Wanted: the sun gear of a gearbox's second stage. Heights are from the rear face of the disc that drives it.

- Driving disc: steel, from 0 to 2.5 mm. Its hole can be cut to suit the sun.
- Planets: three, 18 teeth, module 0.5, 20°, unshifted, 7.65 mm from the axis, from 2.6 to 6.1 mm.
- Ratio: 5:1 with a fixed ring of 48 teeth.
- Front support: a ball bearing, 3 × 7 × 3 mm, from 6.3 to 9.3 mm. Its inner ring slides on, and nothing may rub its shield or outer ring.
- First-stage parts turn close behind height 0.
- Torque: up to 1.35 N·m, both ways.
- Speed: up to 1,290 rpm, greased.
- One per gearbox, 800 a year.

A ratio of 5 with a 48-tooth ring gives 48 / (5 − 1) = 12 teeth. At that number a 20° tooth is undercut, so the profile is shifted by 0.3, which also suits the 7.65 mm centre distance.

Each planet loads a tooth with 1.35 / (3 × 0.003) = 150 N, or about 290 MPa at the root over 3.5 mm of width. The metal is 16MnCr5, case-hardened 0.2 mm deep.

The torque has to enter within 2.5 mm of disc. The teeth therefore run on through it, 6.1 mm in all, and their rear end is the spline. One hobbing pass cuts both, so drive and mesh share one axis. Straight teeth do not hold the sun lengthwise, so it is set in the disc with retaining compound, flush at height 0; the compound also takes up the spline's play.

In front, a 4.2 mm collar, 0.2 mm long, touches only the bearing's inner ring and keeps the teeth off the rest. The journal beyond is ground to 2.99 mm and is 3 mm long, so the ring slides on without force.

CAD program (CadQuery, mm):

```python
"""Second sun. The rear of its teeth is the spline that the first carrier drives."""

from math import acos, cos, degrees, pi, radians, sin, tan
import cadquery as cq

LEAD = 0.3  # lead-in chamfer
BEARING_FIT = 0.01
PRESSURE_ANGLE = 20
GEAR_MODULE = 0.5
SUN_TEETH = 12
GEAR_SHIFT = 0.3
GEAR_BACKLASH = 0.03
PLANET_W = 3.5
END_PLAY = 0.1
FIRST_CARRIER_T = 2.5
SECOND_SUN_W, SUN_COLLAR_D, SUN_COLLAR = FIRST_CARRIER_T + END_PLAY + PLANET_W, 4.2, 0.2
PILOT_BEARING = (3, 7, 3)


def polar(r, angle):
    return r * cos(radians(angle)), r * sin(radians(angle))


def tooth_flank(module, teeth, shift, thinning, root_r, tip_r):
    """An involute flank as (radius, half the tooth's angle), from its foot to its tip."""
    involute = lambda a: tan(a) - a
    alpha = radians(PRESSURE_ANGLE)
    pitch_r = module * teeth / 2
    base_r = pitch_r * cos(alpha)
    half = (module * (pi / 2 + 2 * shift * tan(alpha)) - thinning) / (2 * pitch_r) + involute(alpha)
    foot_r = max(base_r, root_r)
    return [(r, degrees(half - involute(acos(base_r / r)))) for r in (foot_r, foot_r + 0.45 * (tip_r - foot_r), tip_r)]


def gear_outline(module, teeth, shift, thinning, tip_r):
    """Involute teeth, the first at the angle 0."""
    root_r = module * (teeth / 2 + shift - 1.25)
    flank = tooth_flank(module, teeth, shift, thinning, root_r, tip_r)
    (foot_r, foot), (mid_r, mid), (_, tip) = flank
    step = 360 / teeth
    outline = cq.Workplane("XY").moveTo(*polar(root_r, -foot))
    for middle in (k * step for k in range(teeth)):
        if foot_r > root_r:
            outline = outline.lineTo(*polar(foot_r, middle - foot))
        outline = (
            outline
            .threePointArc(polar(mid_r, middle - mid), polar(tip_r, middle - tip))
            .threePointArc(polar(tip_r, middle), polar(tip_r, middle + tip))
            .threePointArc(polar(mid_r, middle + mid), polar(foot_r, middle + foot))
        )
        if foot_r > root_r:
            outline = outline.lineTo(*polar(root_r, middle + foot))
        outline = outline.threePointArc(polar(root_r, middle + step / 2), polar(root_r, middle + step - foot))
    return outline.close()


def tip_radius(module, teeth, shift=0.0):
    return module * (teeth / 2 + shift + 1)


SUN_R = tip_radius(GEAR_MODULE, SUN_TEETH, GEAR_SHIFT)
PILOT_D = PILOT_BEARING[0] - BEARING_FIT

blank = cq.Workplane("XY").circle(SUN_R).extrude(SECOND_SUN_W).faces("|Z").edges().chamfer(0.2)
teeth = gear_outline(GEAR_MODULE, SUN_TEETH, GEAR_SHIFT, GEAR_BACKLASH, SUN_R + 0.02).extrude(SECOND_SUN_W)
collar = cq.Workplane("XY", origin=(0, 0, SECOND_SUN_W)).circle(SUN_COLLAR_D / 2).extrude(SUN_COLLAR)
pilot = (
    cq.Workplane("XY", origin=(0, 0, SECOND_SUN_W + SUN_COLLAR))
    .circle(PILOT_D / 2)
    .extrude(PILOT_BEARING[2])
    .faces(">Z")
    .edges()
    .chamfer(LEAD)
)

result = blank.intersect(teeth).union(collar).union(pilot)
```
